Design the middle section of a vacuum table for milling aluminium sheet. Sections lie end to end every 1,180 mm, and each must work as a zone of its own.

Datum: middle of the underside; x along the table, y across, z up.
- Supports: steel pads 70 mm wide at x = -590, 0 and 590. M8 threads at x = -570, 20 and 570, each at y = ±185 and ±555.
- Table: 1,220 mm wide, top at z = 30.
- Seal: foam cord 15 wide and 17 high, round the zone; neighbouring sections share the cord at the joint.
- Vacuum: 25 mm hose with an M33 × 2 nipple from below, near x = -295, y = 185, thread 10 mm long.
- Small work is held by strap clamps with M8 screws.

Load: 140 kg/m², and 530 N from the cutter anywhere. 10 to 35 °C on a steel bed. Sixty a year.

Aluminium 6061 plate is light, and the machine can skim it flat again with its own cutter. It grows more than the steel bed, about 0.3 mm over 25 K, so I make it 1,179 mm long and leave a 1 mm gap.

Grooves 14 wide and 12 deep do three jobs. They spread the vacuum, wedge the 15 mm cord, which the work squeezes by 5 of its 17 mm, and hide the screws. Four run lengthwise over the screw rows, one crosses the middle, and a half groove at each end makes a full one with the next plate. Screw heads sit 1 mm below the groove's floor.

The M33 port is routed 20 mm deep from below, so it breaks into a groove. Sixteen M8 clamp threads are blind and leave about 3.5 mm under the drill point, so they don't leak. Between supports, 530 N on a 600 mm wide strip bends the plate about 0.02 mm.

The model, in build123d:

```python
"""Table plate."""

from build123d import *

PITCH = {4: 0.7, 5: 0.8, 6: 1, 8: 1.25, 10: 1.5, 12: 1.75, 16: 2, 24: 3}
CORE = {4: 3.3, 5: 4.2, 6: 5, 8: 6.8, 10: 8.5, 12: 10.2, 16: 14, 24: 21}
CLEAR = {4: 4.5, 5: 5.5, 6: 6.6, 8: 9, 10: 11, 12: 13.5, 16: 17.5, 24: 25}
COUNTERBORE = {6: (11, 7), 8: (14, 9), 10: (18, 11), 12: (20, 13)}
EDGE_BREAK = 0.3
TABLE_W = 1220
TABLE_T = 30
FIELD_X, FIELD_Y, GROOVE_W, GROOVE_D = 590, 370, 14, 12
GROOVE_Y = [FIELD_Y * (i - 1.5) for i in range(4)]
PLATE_GAP = 1
MID_GROOVES = (-FIELD_X, 0, FIELD_X)
TABLE_SCREW_X = 20
CLAMP_PITCH, CLAMP_THREAD_L = FIELD_X / 2, 10  # blind M8 in the long grooves' floors, for strap clamps
PORT_X, PORT_Y, PORT_DEPTH = -FIELD_X / 2, GROOVE_Y[2], 20  # from below, through a groove's floor
PORT_THREAD, PORT_PITCH, PORT_THREAD_L = 33, 2, 13  # M33 x 2, threaded 13 deep for the nipple's 10 mm thread
PORT_D = PORT_THREAD - PORT_PITCH
UP = (0, 0, 1)
DOWN = (0, 0, -1)
HANGING = (Align.CENTER, Align.CENTER, Align.MAX)


def block(xs, ys, zs, mode=Mode.ADD):
    """A box between two values on each axis."""
    with Locations(tuple(sum(pair) / 2 for pair in (xs, ys, zs))):
        Box(*(abs(b - a) for a, b in (xs, ys, zs)), mode=mode)


def seats(points, way):
    """A place at each point, with its z along way."""
    return [Plane(point, z_dir=way).location for point in points]


def holes(points, way, d, depth):
    """Plain holes into the face that looks along way."""
    with Locations(seats(points, way)):
        Cylinder(d / 2, depth, align=HANGING, mode=Mode.SUBTRACT)


def drilled(points, way, d, depth):
    """Blind holes that end in the drill's point."""
    holes(points, way, d, depth)
    with Locations([seat * Pos(0, 0, -depth) for seat in seats(points, way)]):
        Cone(0, d / 2, 0.3 * d, align=HANGING, mode=Mode.SUBTRACT)


def tapped(points, way, d, depth):
    """Blind threads, drilled two pitches deeper."""
    holes(points, way, d, depth)
    drilled(points, way, CORE[d], depth + 2 * PITCH[d])


def grid(xs, ys, z):
    return [(x, y, z) for x in xs for y in ys]


def about(middle, span):
    return (middle - span / 2, middle + span / 2)


def row(length, pitch):
    """Evenly spaced places along a length, about its middle."""
    count = round(length / pitch + 0.01)
    return [pitch * (i - (count - 1) / 2) for i in range(count)]


def table_points(last):
    return grid((TABLE_SCREW_X - FIELD_X, TABLE_SCREW_X, last), GROOVE_Y, TABLE_T - GROOVE_D)


MID_PLATE_POINTS = table_points(FIELD_X - TABLE_SCREW_X)
CLAMP_POINTS = grid(row(2 * FIELD_X, CLAMP_PITCH), GROOVE_Y, TABLE_T - GROOVE_D)
front = FIELD_X - PLATE_GAP / 2
grooves = MID_GROOVES
screws = MID_PLATE_POINTS

with BuildPart() as plate:
    block((PLATE_GAP / 2 - FIELD_X, front), about(0, TABLE_W), (0, TABLE_T))
    for x in grooves:
        block(about(x, GROOVE_W), about(0, TABLE_W), (TABLE_T - GROOVE_D, TABLE_T), Mode.SUBTRACT)
    for y in GROOVE_Y:
        block((-FIELD_X, front), about(y, GROOVE_W), (TABLE_T - GROOVE_D, TABLE_T), Mode.SUBTRACT)
    corners = plate.edges().filter_by(Axis.Z)
    chamfer(corners.group_by(Axis.Y)[0] + corners.group_by(Axis.Y)[-1] + corners.group_by(Axis.X)[-1], EDGE_BREAK)
    holes(screws, UP, CLEAR[8], TABLE_T)
    holes(screws, UP, GROOVE_W - 0.5, COUNTERBORE[8][1])  # the heads lie under the grooves' floor, bedded in sealant
    tapped(CLAMP_POINTS, UP, 8, CLAMP_THREAD_L)
    holes([(PORT_X, PORT_Y, 0)], DOWN, PORT_D, PORT_DEPTH)
    holes([(PORT_X, PORT_Y, 0)], DOWN, PORT_THREAD, PORT_THREAD_L)

result = plate.part
```
